Behind a robot's shoulders a hood covers its computers. The hood ends in a flat face on each side, and this part closes the step between the right end and the trunk's flank.

From the shoulder axis and that end face:
- The hood's rear outline passes 82 mm behind the axis at 12 mm above it, 102 at 42 below, 111 at 98 below and 112 at 134 below.
- The trunk's back lies 61 mm behind the axis. Outward of the hood the flank slopes forward from it: it lies 58 mm behind the axis at the end face, and 46 mm behind it 40 mm further out.
- The shoulder turns about the axis with a radius of 76 mm and must never touch.
- The end face is 10 mm thick plastic, with two pilot holes for 2.9 mm forming screws: 84 mm behind and 47 below, and 83 behind and 110 below.
- It is seen and touched, but carries nothing. It comes off from outside, with the hood in place.

Fifty a year are wanted.

To look like part of the hood, the piece carries the hood's rear outline on outward for 40 mm and closes it with a flat end. The lower outer corner is rounded at 38 mm, so it fades into the flank.

Toward the shoulder it is hollowed to a 78 mm radius, 2 mm clear of the turning arm. Toward the trunk it ends in a flat face that slopes with the flank, from 58.8 mm behind the axis at the hood to 46.8 mm at the outer end, which leaves a 0.5 mm seam. A face parallel to the back, 0.5 mm behind its plane, would leave a gap of 3 mm at the hood and 15 mm at the outer end, and the step wouldn't be closed. The hood's outline and the shoulder's curve would meet in a thin point at the top, so the piece is cut off 6 mm below the axis and ends blunt. The hollow ends 8 mm below the axis, so that a 2 mm wall closes the tip. If it ran on to the cut, it would leave a hole about 9 mm wide and 38 mm long in the top.

It is a shell with 2 mm walls, open toward the hood. Two 11 mm posts stand on the hood's end face. The screws go down inside them from outside and clamp 3 mm of plastic.

Such a curved shell, at fifty a year and without a mould, is printed in PA12 powder and painted.

The part in build123d (millimetres):

```python
"""Right wing, drawn in its place on the robot: x to the robot's left, y to the rear, z up.
The shoulder axis lies at y = 197, z = 572, and the hood's right end face at x = -176."""

import math
from collections import namedtuple
from functools import cache
from build123d import *

SHOULDER_Y = 197
SHOULDER_Z = 572
WALL, SEAM = 2, 0.5  # printed covers, and the gap between two of them
BACK_Y = 258
FLANK_LINE = (167, BACK_Y), (240, 236)  # the trunk's flank slopes along it, seen from above: x, y
SHOULDER_R = 76
COWL_X = 176
HUMP = {-40: 2, -10: 9, 25: 21, 60: 31, 90: 32, 115: 27, 135: 15}  # its rise above the shoulder's round, by degrees from the front
HOOD, HOOD_FOOT, WING_X = [(279, 584), (299, 530), (308, 474), (309, 438)], 404, 216
CUT = Mode.SUBTRACT
FAR = 700


def polar(r, degrees, about=(0, 0)):
    return about[0] + r * math.cos(math.radians(degrees)), about[1] + r * math.sin(math.radians(degrees))


def outline(*corners):
    """A face through corners (u, v) or (u, v, radius)."""
    points, runs = [Vector(*c[:2]) for c in corners], []
    for k, (corner, p) in enumerate(zip(corners, points)):
        a, b = (points[k - 1] - p).normalized(), (points[(k + 1) % len(points)] - p).normalized()
        half, r = math.radians(a.get_angle(b)) / 2, corner[2] if len(corner) > 2 else 0
        runs.append([p + a * (r / math.tan(half)), p + (a + b).normalized() * (r / math.sin(half) - r), p + b * (r / math.tan(half))] if r else [p])
    edges = [Edge.make_three_point_arc(*run) for run in runs if len(run) == 3]
    edges += [Edge.make_line(a[-1], b[0]) for a, b in zip(runs, runs[1:] + runs[:1]) if (a[-1] - b[0]).length > 1e-5]
    face = Face(Wire(edges))
    return face if face.normal_at().Z > 0 else -face


def disc(r, at=(0, 0)):
    return Face(Wire.make_circle(r, Plane(origin=at)))


def prism(face, axis, a, b):
    """The face, drawn in (y, z), (x, z) or (x, y), from a to b along the axis "x", "y" or "z"."""
    a, b = sorted((a, b))
    plane = {"x": Plane.YZ.offset(a), "y": Plane.XZ.offset(-b), "z": Plane.XY.offset(a)}[axis]
    solids = [Solid.extrude(plane * f, plane.z_dir * (b - a)) for f in face.faces()]
    return solids[0] if len(solids) == 1 else Compound(solids)


def facing(way, at=(0, 0, 0)):
    """A place whose z points the way named."""
    return Pos(*at) * {"+z": Rot(), "-z": Rot(180, 0, 0), "+y": Rot(-90, 0, 0), "-y": Rot(90, 0, 0), "+x": Rot(90, 90, 0), "-x": Rot(90, -90, 0)}[way]


def profile(*corners):
    """A section through corners (radius, z). A third number rounds that corner; a negative one chamfers it."""
    points = []
    for k, c in enumerate(corners):
        if len(c) > 2 and c[2] < 0:
            for near in (corners[k - 1], corners[(k + 1) % len(corners)]):
                step = -c[2] / math.dist(c[:2], near[:2])
                points.append((c[0] + (near[0] - c[0]) * step, c[1] + (near[1] - c[1]) * step))
        else:
            points.append(c)
    return outline(*points)


def revolved(*corners):
    return Solid.revolve(Plane.XZ * profile(*corners), 360, Axis.Z)


def other_hand(part):
    with BuildPart() as p:
        add(part)
        mirror(about=Plane.YZ, mode=Mode.REPLACE)
    return p.part


SUNK = "ISO10642"
FORMING = "TAPPING"
CLEARANCE = {2.5: 2.9, 2.9: 3.4, 3: 3.4, 4: 4.5, 5: 5.5, 6: 6.6, 8: 9}
COUNTERBORE = {2.5: 5.5, 2.9: 6.5, 3: 6.5, 4: 8, 5: 10, 6: 11, 8: 15}
Screws = namedtuple("Screws", "norm d length grip seats")


def spot(way, height, at):
    """A place at that height along the way's axis; at gives the two other coordinates."""
    k = "xyz".index(way[1])
    return facing(way, (*at[:k], height, *at[k:]))


def screws(norm, d, length, grip, way, height, spots):
    """A set of screws whose heads look that way and bear at that height. grip: how much they pass before the thread begins."""
    return Screws(norm, d, length, grip, [spot(way, height, at) for at in spots])


def cut_at(s, *corners):
    hole = revolved(*corners)
    add([place * hole for place in s.seats], mode=CUT)


def clearance(s, well=0, past=0, wider=0):
    """Clearance holes with their countersinks; well: how deep the head is sunk."""
    r, head = (CLEARANCE[s.d] + wider) / 2, 1.12 * s.d if s.norm == SUNK else COUNTERBORE[s.d] / 2
    mouth = [(0, well), (head + well, well)] if s.norm == SUNK else [(0, well), (head, well), (head, 0)] if well else [(0, 0)]
    cut_at(s, *mouth, (r, r - head if s.norm == SUNK else 0), (r, -s.grip - past), (0, -s.grip - past))


def posts(s, reach=90, d=11):
    """Bosses round the screws, from what they stand on out to the cover's wall."""
    return [place * Solid.make_cylinder(d / 2, reach, Plane.XY.offset(-s.grip)) for place in s.seats]


def hollowed(body, room, *keep):
    """A cover: its outer body less the room inside, in which some bosses are left standing."""
    add(body)
    add(room.cut(*keep) if keep else room, mode=CUT)


def cowl_section(x, rise, wall):
    """Round about the shoulder axis, with the hump on it, and down the back as a hood."""
    points = [polar(SHOULDER_R - wall + rise * h, 180 - a, (SHOULDER_Y, SHOULDER_Z)) for a, h in HUMP.items()]
    points += [(y - wall, z + 0.5 * wall * (z == HOOD[-1][1])) for y, z in HOOD]
    slope = (HOOD[-1][1] - HOOD_FOOT) / (HOOD[-1][0] - BACK_Y)
    foot = (BACK_Y - 15 + wall, HOOD_FOOT - (15 - wall) * slope + 1.2 * wall)
    corners = [points[-1], foot, (points[0][0], foot[1]), points[0]]
    return Wire([Edge.make_spline([Vector(x, *p) for p in points], parameters=[0, 4, 9, 14, 18.5, 22.3, 25.3, 29.5, 35, 40.5, 44]),
                 *(Edge.make_line((x, *a), (x, *b)) for a, b in zip(corners, corners[1:]))])


SHOULDER = (SHOULDER_Y, SHOULDER_Z)
WING = screws(FORMING, 2.9, 13, 3, "+x", COWL_X + 3, [(280, 462), (281, 525)])


@cache
def make_left_wing():
    ((u0, v0), (u1, v1)), bodies = FLANK_LINE, []
    for wall in (0, WALL):
        top = SHOULDER_Z - 6 - wall  # its tip ends blunt, and closed
        gap = (SEAM + wall) * math.hypot(1, (v1 - v0) / (u1 - u0))  # along y, from the sloping flank
        trunk = prism(outline((u0, 0), (u1, 0), (u1, v1 + gap), (u0, v0 + gap)), "z", 0, FAR)
        body = Solid.extrude(Face(cowl_section(COWL_X - wall, 0, wall)), (WING_X - COWL_X, 0, 0))
        body &= prism(outline((0, HOOD[-1][1] - 14 + wall), (WING_X - wall, HOOD[-1][1] - 14 + wall, 38 - wall), (WING_X - wall, top), (0, top)), "y", 0, FAR)
        bodies.append(body.cut(prism(disc(SHOULDER_R + 2 + wall, SHOULDER), "x", 0, FAR), trunk))
    with BuildPart() as p:
        hollowed(*bodies, *posts(WING, 60))
        clearance(WING, well=60)
    return p.part


@cache
def make_right_wing():
    return other_hand(make_left_wing())


result = make_right_wing()
```
